Please design the ring-shaped housing of a bracelet clasp, 2,000 a year. Measure from the ring's centre, angles anticlockwise.

A 1.9 mm round bolt, curled to a 6.1 mm centre-line radius, slides inside. Its tip is at 6° shut and 51° open. Shut, it must enter the far mouth by at least 1 mm; open, it must leave a gap of at least 3 mm on the centre line. A spring of 0.25 mm wire, 1.9 mm outside, follows the bolt. Its other end bears on a plug, 2 mm outside, that is soldered into the housing at 300°. A radial stem, 1.2 mm thick, stands on the bolt at 67.5° shut and 112.5° open, and the housing must stop it at both places.

Three collars of 2.9 mm bore go round the outside, and a loop with a 3.4 mm hole slides on it. The chain may pull 35 N outward on the far arm. It is worn daily and washed, must look like polished silver at far below solid silver's price, and may not touch skin with nickel.

The housing is a curved bore with a gap and a slot, so I bend it from stock tube. Brass C260, silver plated, gives the look without nickel or silver's price.

The tube is 2.8 mm outside with a 0.35 mm wall. It fits the collars with 0.05 mm all round for solder, and the loop keeps 0.6 mm of play. The 2.1 mm bore gives the bolt 0.2 mm, less than the spring's wire, so no coil can slip in beside it.

The mouths are at 20° and 51°. That leaves 3.3 mm on the centre line, and the shut bolt enters by 1.5 mm.

The slot is cut in the outer wall only, after bending. It is 1.4 mm wide and 6.8 mm long, centred at 90°, so its ends meet the stem 45° apart.

At 35 N the far arm carries 35 × 6.1 = 214 N·mm, about 145 MPa before the curve is allowed for. The tube therefore has to stay hard, and whatever is joined to it is soft soldered. Bending also leaves stress in it, and stressed brass can crack in sweat or ammonia cleaners. So the soldering is done in an oven, at 260 °C for an hour, which relieves the stress and leaves the tube hard.

The model, in FreeCAD:

```python
"""Barrel."""

from math import asin, radians, sin
import FreeCAD as App
import Part
from FreeCAD import Vector

RING_D, TUBE_D = 15, 2.8
TUBE_WALL = 0.35
RING_R = (RING_D - TUBE_D) / 2
FAR_MOUTH, BOLT_MOUTH = 20, 51
TRAVEL = 45
STEM_D = 1.2
SLOT_W, SLOT_FLOOR = 1.4, 5.6
SLOT_L = RING_D * sin(radians(TRAVEL / 2) + asin(STEM_D / RING_D))  # its two ends stop the stem


def disc(d):
    """Round section of the ring, at angle 0."""
    circle = Part.Circle(Vector(RING_R, 0, 0), Vector(0, 1, 0), d / 2)
    return Part.Face(Part.Wire(circle.toShape()))


def curl(d, start, end, wall=0):
    """Wire or tube along the ring's centre line, between two angles."""
    section = disc(d)
    if wall:
        section = section.cut(disc(d - 2 * wall)).Faces[0]
    arc = section.revolve(Vector(0, 0, 0), Vector(0, 0, 1), (end - start) % 360)
    return arc.rotated(Vector(0, 0, 0), Vector(0, 0, 1), start)


def slot():
    """The room of the stem's slot, in the ring's outer wall only."""
    r = SLOT_W / 2
    x = SLOT_L / 2 - r
    y = SLOT_FLOOR
    outline = Part.Wire([
        Part.LineSegment(Vector(-x, y, -r), Vector(x, y, -r)).toShape(),
        Part.Arc(Vector(x, y, -r), Vector(x + r, y, 0), Vector(x, y, r)).toShape(),
        Part.LineSegment(Vector(x, y, r), Vector(-x, y, r)).toShape(),
        Part.Arc(Vector(-x, y, r), Vector(-x - r, y, 0), Vector(-x, y, -r)).toShape(),
    ])
    return Part.Face(outline).extrude(Vector(0, TUBE_D, 0))


barrel = curl(TUBE_D, BOLT_MOUTH, FAR_MOUTH, TUBE_WALL).cut(slot())

result = barrel
Part.show(result)
```
